A vise screw needs a handle that gives leverage for clamping and then hangs out of the way.

The screw is 14 mm thick. Its end is a fork: a slot 5 mm wide and 13 mm deep, crossed by a 4 mm pin whose axis is 5 mm from the end. That pin is your datum. The handle must fold from straight out to square with the screw, to either side. The pin lies 35 mm above the table and always at least 21 mm outside the table's edge, so the handle may hang below the top.

Clamping takes 4 N m about the screw's axis, and the hand should not have to push with more than 70 N. Hands are oily. 10,000 a year.

4 N m at 70 N asks for at least 57 mm. I take 63 mm from the pin, which needs about 63 N at the tip. The bar is 10 mm thick, and clear of the table's edge as it hangs.

Its end is milled to a tongue of 4.8 mm, 0.1 mm free on each side of the slot. The tongue runs 5 mm behind the pin, so its corners swing inside the 8 mm that the slot leaves. It runs 9 mm in front, so that the full bar clears the fork when folded square. The hole is 4.1 mm and turns on the pin.

The push bends the tongue across its thin side: 63 N x 56 mm on a section modulus of about 36 mm³ is roughly 100 MPa. Headed C10C takes this. The header cuts and points the bar from wire, so only tongue and hole are machined. It is zinc plated.

The part in build123d (millimetres):

```python
"""Vise handle. Folds in the screw's fork. Origin: its pin."""

from math import dist
from build123d import *

X, Y, Z = Vector(1, 0, 0), Vector(0, 1, 0), Vector(0, 0, 1)
CUT = Mode.SUBTRACT
PLAY = 0.05
END_PLAY = 0.1
CHAMFER = 1
LEAD_IN = 0.5
VISE_HANDLE = (10, 63)
VISE_FORK = (5, 13)
VISE_TONGUE = 9
VISE_PIN_D = 4
VISE_PIN_IN = 5


def at(origin, way=Z, x_dir=None):
    """A place whose z axis points along way."""
    return Plane(origin, x_dir or (Y if abs(way.X) > 0.999 else X - way * way.X), way).location


def turned(profile, mode=Mode.ADD, r=0):
    """Revolves (radius, z) points about z; the corners off the axis may be rounded."""
    with BuildSketch(Plane.XZ) as half:
        Polygon(*profile, align=None)
        if r:
            fillet(half.vertices().filter_by(lambda corner: corner.X > 0), r)
    revolve(half.sketch, Axis.Z, mode=mode)


def shaft_profile(start, *steps, lead=LEAD_IN, edge=0):
    """The (radius, z) corners of a shaft; each step is a diameter and the z at which it ends. Lead chamfers its ends, edge its shoulders."""
    profile = [(0, start), (steps[0][0] / 2 - lead, start), (steps[0][0] / 2, start + lead)]
    for (d, z), (next_d, _) in zip(steps, steps[1:]):
        a, b, c = d / 2, next_d / 2, min(edge, abs(next_d - d) / 2)
        profile += [(a, z), (max(b - c, a), z), (b, z + c)] if b > a else [(a, z - c), (max(a - c, b), z), (b, z)]
    d, end = steps[-1]
    profile += [(d / 2, end - lead), (d / 2 - lead, end), (0, end)]
    return [p for k, p in enumerate(profile) if dist(p, profile[k - 1]) > 1e-6]


def stepped(start, *steps, **chamfers):
    turned(shaft_profile(start, *steps, **chamfers))


def boss(start, way, d, length, taper=0, mode=Mode.ADD):
    with BuildSketch(Plane(at(start, way))) as disc:
        Circle(d / 2)
    extrude(disc.sketch, length, taper=taper, mode=mode)


def drill(start, way, d, depth):
    boss(start, way, d, depth, mode=CUT)


def block(xs, ys, zs, r=0, along=Axis.Z, mode=Mode.ADD):
    """A box between limits; its edges along one axis (or all, with None) are rounded."""
    with BuildPart() as box:
        with Locations((sum(xs) / 2, sum(ys) / 2, sum(zs) / 2)):
            Box(*(abs(b - a) for a, b in (xs, ys, zs)))
        if r:
            fillet(box.edges().filter_by(along) if along else box.edges(), r)
    add(box.part, mode=mode)


def wide(width, middle=0):
    return (middle - width / 2, middle + width / 2)


d, length = VISE_HANDLE
with BuildPart() as handle:
    stepped(-VISE_PIN_IN, (d, length), lead=CHAMFER)
    for side in (-1, 1):
        block((side * (VISE_FORK[0] / 2 - END_PLAY), side * d), wide(d), (-VISE_PIN_IN, VISE_TONGUE), mode=CUT)
    drill((-d / 2, 0, 0), X, VISE_PIN_D + 2 * PLAY, d)

result = handle.part
```
